400 press rods a year, to carry 14 kN at peak in compression. Take the rod's upper end face as datum.

That face butts on the nut carrier, 12 mm inside its mouth; the M35 x 1.5 female thread there is 9.5 mm long, below a 2.5 mm relief. A ball screw, 25 mm across with a 26.6 mm support ring on its tip, runs inside the rod; at the upper hard stop its tip reaches 440 mm down. The rod slides in a dry PTFE-lined bush with a 35.05 mm bore, and a rubber wiper rubs on it. When parked, the wiper's lower edge is 466 mm down.

At the lower end a plug screws in 16 mm deep, with 13.5 mm of M30 x 1.5 male thread above a 2.5 mm relief; its 34.6 mm collar bears on the rod's end face. The hall is dry, but the rod is handled and must not rust, since rust would ruin the bush.

The screw inside calls for a tube, and a bare sliding face that must not rust calls for stainless steel. The rod is turned from drawn 304 tube, then ground and polished, because a dry bush lives on a smooth surface.

The bore is 27 mm, which gives the tip's ring 0.2 mm each side. The outside is ground to 34.975 mm, leaving 0.075 mm in the bush. The M35 thread takes the top 13 mm at full diameter.

At 468 mm long, the plug's top lies 452 mm down, 12 mm clear of the screw's tip at the hard stop. Parked, the wiper still rests on the ground face.

The smallest bearing area is the lower end face, between the M30 thread's lead-in and the outer chamfer: 14,000 / 130 = 108 MPa, about half of 304's yield. A relief above the thread lets the tool run out.

CAD program (build123d, mm):

```python
"""Rod."""

from build123d import *

EDGE = 0.5  # lead-in on turned corners
THREAD_EDGE = 1  # lead-in on fine threads
RELIEF = 2.5  # width of a thread relief
ROD_D, ROD_BORE, ROD_L, ROD_THREAD_L = 35, 27, 468, 13
ROD_PLAY = 0.025  # the running face is 35 f7, the shaft for an ISO 3547 bush
PLUG_D = 30
PLUG_L = 16
BUSH_D = 39
ROD_FACE_D = ROD_D - ROD_PLAY
ROD_OUTSIDE = [0, (ROD_D, -ROD_L, THREAD_EDGE)]
ROD_INSIDE = [0, (ROD_BORE, PLUG_L + 1 + RELIEF - ROD_L, 0.3), (PLUG_D, -ROD_L, 0.2)]
ROD_RELIEF = (PLUG_D + 0.4, PLUG_L + 1 - ROD_L, RELIEF)


def outline(corners, plane=Plane.XY):
    """The face within corners (x, y, radius)."""
    with BuildSketch(mode=Mode.PRIVATE) as sketch:
        with BuildLine():
            Polyline([c[:2] for c in corners], close=True)
        make_face()
        for x, y, radius in corners:
            if radius:
                fillet(sketch.vertices().sort_by_distance((x, y, 0))[0], radius)
    face = sketch.face()
    return plane * (face if face.normal_at().Z > 0 else -face)


def contour(steps, inside=False):
    """The corners (radius, z, rounding) of a turned shape from the top down, with a lead-in on each corner that stands out."""
    out = -1 if inside else 1
    corners, top = [], steps[0]
    rows = [(*step, *(EDGE, 0)[len(step) - 2:]) for step in steps[1:]]
    for k, (d, bottom, edge, root) in enumerate(rows):
        for z, way, other in ((top, -1, k - 1), (bottom, 1, k + 1)):
            if 0 <= other < len(rows) and out * (rows[other][0] - d) > 0:
                corners.append((d / 2, z, root))
            else:
                corners += [(d / 2 - out * edge, z, 0), (d / 2, z + way * edge, 0)][::-way]
        top = bottom
    return corners


def turned(steps, inside=False):
    """Half section of a turned outside, or of the room in a bore."""
    return outline([(0, steps[0], 0), *contour(steps, inside), (0, steps[-1][1], 0)], Plane.XZ)


def band(inner, outer, z, height):
    """Half section of a plain ring between two diameters."""
    return outline([(inner / 2, z, 0), (outer / 2, z, 0), (outer / 2, z + height, 0), (inner / 2, z + height, 0)], Plane.XZ)


with BuildPart() as rod:
    revolve(turned(ROD_OUTSIDE), Axis.Z)
    revolve(turned(ROD_INSIDE, inside=True), Axis.Z, mode=Mode.SUBTRACT)
    revolve(band(ROD_BORE, *ROD_RELIEF), Axis.Z, mode=Mode.SUBTRACT)
    revolve(band(ROD_FACE_D, BUSH_D, -ROD_L, ROD_L - ROD_THREAD_L), Axis.Z, mode=Mode.SUBTRACT)

result = rod.part
```
